Power, signals and air enter a palletizing robot at one panel on the rear of its base. Positions are x, y in mm from the middle of the base's opening, which is 306 × 68; the face round it reaches 179 to each side, 55 up and further down. Eight M6 threads lie at x ±54 and ±162, y ±43, with 4 mm spacers and a soft seal between. The panel carries a power socket (80 × 30 cutout, M5 screws 100 × 32 apart), a signal socket (30 mm cutout, M5 screws 33 apart), an M20 × 1 air union, an M16 × 1.5 lead socket, four 16 mm push buttons, an M5 earth screw, and behind it a circuit board on four M3 standoffs 86 × 50 apart. Plugs are pulled by hand, in a dusty hall; 300 a year.

Everything here is a hole in a flat sheet, so the panel is laser-cut from S235, and the threads are then tapped in a jig. A cast or folded panel would add nothing.

The sheet is 5 mm thick because the fittings screw straight into it: five turns for the M20 × 1 union, a little over three for the M16 × 1.5 socket, and six for the M5 screws. That saves loose nuts behind them; only the buttons need their own. The outline is 350 × 104 mm with 8 mm corners, inside the base's face and 22 and 18 mm past its opening, which gives the seal a full border.

The power socket sits at x −92 and the signal socket at −10. Air and lead are stacked at x 29, y −16 and +16. The buttons stand in a row from x 65 to 137, 24 mm apart, in front of the board, whose standoffs surround them. The earth thread at x 101, y 17 lies under the board. Paint keeps off rust, but the threads are plugged for it, and a 12 mm circle round the earth thread is masked on the board's side: the earth screw's 10 mm washer must bear on bare steel, or the panel may not be earthed.

The model, in CadQuery:

```python
"""Connector plate."""

import cadquery as cq

CLEAR = {3: 3.4, 5: 5.5, 6: 6.6, 8: 9, 10: 11, 12: 13.5, 16: 17.5}


def square_of(x, y):
    return [(x, y), (-x, y), (-x, -y), (x, -y)]


PANEL = (350, 104, 5)
PANEL_SCREWS = [(x, y) for x in (-162, -54, 54, 162) for y in (-43, 43)]

FITTING_THREADS = {"Air union": 20, "Tool socket": 16}
POWER_SOCKET, POWER_CUTOUT, POWER_SCREWS = (-92, 0), (80, 30), square_of(50, 16)
SIGNAL_SOCKET, SIGNAL_CUTOUT, SIGNAL_SCREWS = (-10, 0), 30, square_of(16.5, 16.5)
SOCKET_SCREWS = [(cx + x, cy + y) for (cx, cy), spots in ((POWER_SOCKET, POWER_SCREWS), (SIGNAL_SOCKET, SIGNAL_SCREWS)) for x, y in spots]
BOARD_AT = (101, 0)
BOARD_HOLES = square_of(43, 25)
STANDOFF_SPOTS = [(BOARD_AT[0] + x, BOARD_AT[1] + y) for x, y in BOARD_HOLES]
PANEL_CORNER, EARTH_AT = 8, (BOARD_AT[0], 17)  # the earth screw lies under the board
AIR_INLET, TOOL_INLET = (29, -16), (29, 16)
BUTTONS, BUTTON_HOLE = [(BOARD_AT[0] + 24 * (k - 1.5), 0) for k in range(4)], 16.2
PANEL_FITTINGS = [("Air union", AIR_INLET), ("Tool socket", TOOL_INLET)]


def fitting_holes(fittings):
    return [([spot], FITTING_THREADS[name]) for name, spot in fittings]


power_cutout = (
    cq.Workplane("XY")
    .center(*POWER_SOCKET)
    .box(*POWER_CUTOUT, PANEL[2], centered=(True, True, False))
    .edges("|Z")
    .fillet(3)
)

plate = (
    cq.Workplane("XY")
    .box(*PANEL, centered=(True, True, False))
    .edges("|Z")
    .fillet(PANEL_CORNER)
    .cut(power_cutout)
)

for spots, d in (
    (PANEL_SCREWS, CLEAR[6]),
    ([SIGNAL_SOCKET], SIGNAL_CUTOUT),
    (BUTTONS, BUTTON_HOLE),
    ([*SOCKET_SCREWS, EARTH_AT], 5),
    (STANDOFF_SPOTS, CLEAR[3]),
    *fitting_holes(PANEL_FITTINGS),
):
    plate = plate.faces(">Z").workplane(origin=(0, 0, PANEL[2])).pushPoints(spots).hole(d)

result = plate
```
